- Moves an actuator's rod along a Tr10x2 stainless screw and works two limit switches. 5,000 a year, greased.
- Datum: front face, screw axis, rod in.
- Travel: 26.4 mm forward, plus 0.8 to a rubber stop at each end.
- Rod: M14 x 1 for 14.5 mm, then a plain end 12.6 mm across, 4.5 long, which needs a flat seat.
- Guide, +x side: two rails 13 mm apart, tops 8.5 mm from the axis, wall at 11.2.
- Switch plungers, -x side, on the centre line: tips 8.1 mm from the axis, trip when pressed 0.8, bottom at 3. One is 23.6 mm ahead of the datum, pressed only at the outer end. The other, 1.3 behind, is released only at the inner end.
- Tie screws leave 11.7 mm either side in y. From 14.9 mm ahead of the datum to the outer end, two ribs of the front cap leave only 10.5.
- Stall: 860 N, 0.68 Nm.

Phosphor bronze runs well on stainless steel, and square bar already has the flat sides that guide and switches want. The nut is sawn from 20 mm bar, threaded from both ends and milled.

The rear 12 mm holds the screw's thread, six turns: 860 / (6 x π x 9 x 1) = 5 MPa at stall with all six in mesh. The front 19 mm is the rod's socket, tapped 17.5 mm deep, with a flat floor for the rod's end.

A tongue 12.6 mm wide and 2 mm high runs between the rails with 0.2 mm play a side.

The opposite side lies 10 mm from the axis and presses the plungers 1.9 mm, midway between trip and bottom. A 30° ramp on the front edge starts at 7.5 mm, below the free tips, and leads them up. The rear switch must stay pressed right to the outer stop, where it lies 28.5 mm behind the front face. That sets the length of 31 mm.

CAD program (CadQuery, mm):

```python
"""Drive nut. Square nut with a tongue for the housing's rails and a ramp for the switches"""

from math import radians, tan
import cadquery as cq

TUBE_L = 72
CAP_X = -TUBE_L  # inner face of the front cap
POCKET_H = 2.3
STROKE = 25  # from one switch point to the other
COAST, SPARE = 0.7, 0.8  # on until the motor has stopped, and from there to the buffer
TRAVEL = STROKE + 2 * COAST
BUFFER_T = 2
NUT_W, NUT_L, SOCKET_L, SOCKET_THREAD, SOCKET_CORE = 20, 31, 19, 17.5, 13
NUT_X = CAP_X - POCKET_H + BUFFER_T + SPARE + TRAVEL  # front face, with the rod in
TONGUE_W = 12.6
TONGUE_H = 2
RAMP_H, RAMP_ANGLE = 2.5, 30  # on the nut's front edge; it works both switches
RAMP_SLOPE = tan(radians(RAMP_ANGLE))
HUB_X = NUT_X + NUT_L + BUFFER_T + SPARE
CLIP_GROOVE_W = 1.1
CLIP_EDGE = 1.5
BEARING_X = HUB_X + CLIP_EDGE + CLIP_GROOVE_W
LEAD, FLANK = 2, 15
NUT_BORE, NUT_ROOT, NUT_GROOVE = 8, 10.5, 0.6
STEP_L = 2.5
RELIEF_L = 3.5
THREAD_L = 42
TIP_Z = -STEP_L - RELIEF_L - THREAD_L
GROOVE_Z = TIP_Z - LEAD / 2  # where the groove starts
NUT_GROOVE_Z = SOCKET_L - 1.5 * LEAD + (BEARING_X + GROOVE_Z - NUT_X - SOCKET_L) % LEAD  # in step with the screw's ridge
ROD_D = 14


def thread_grooves(root_d, open_d, root_w, z, turns):
    """Turns of a right-handed trapezoidal groove that starts on +x at the level z."""
    open_w = root_w + abs(open_d - root_d) * tan(radians(FLANK))
    corners = [(root_d, -root_w), (open_d, -open_w), (open_d, open_w), (root_d, root_w)]
    groove = (
        cq.Workplane("XZ")
        .polyline([(d / 2, w / 2) for d, w in corners])
        .close()
        .sweep(cq.Wire.makeHelix(LEAD, LEAD, root_d / 2), isFrenet=True)
    )
    return [groove.translate((0, 0, z + i * LEAD)) for i in range(turns)]


nut = (
    cq.Workplane("XY")
    .box(NUT_W, NUT_W, NUT_L, centered=(True, True, False))
    .faces("<Z")
    .workplane()
    .hole(NUT_BORE)
)
for groove in thread_grooves(NUT_ROOT, NUT_BORE - 0.4, NUT_GROOVE, NUT_GROOVE_Z, (NUT_L - SOCKET_L) // LEAD + 2):
    nut = nut.cut(groove)
nut = nut.cut(cq.Workplane("XY").circle(SOCKET_CORE / 2).extrude(SOCKET_L))
nut = nut.cut(cq.Workplane("XY").circle(ROD_D / 2).extrude(SOCKET_THREAD))

ramp = (
    cq.Workplane("XZ")
    .polyline([(-NUT_W / 2, 0), (RAMP_H - NUT_W / 2, 0), (-NUT_W / 2, RAMP_H / RAMP_SLOPE)])
    .close()
    .extrude(NUT_W / 2, both=True)
)
tongue_sides = (
    cq.Workplane("XY", origin=(NUT_W / 2, 0, 0))
    .rarray(1, NUT_W, 1, 2)
    .rect(2 * TONGUE_H, NUT_W - TONGUE_W)
    .extrude(NUT_L)
)

result = nut.cut(ramp).cut(tongue_sides)
```
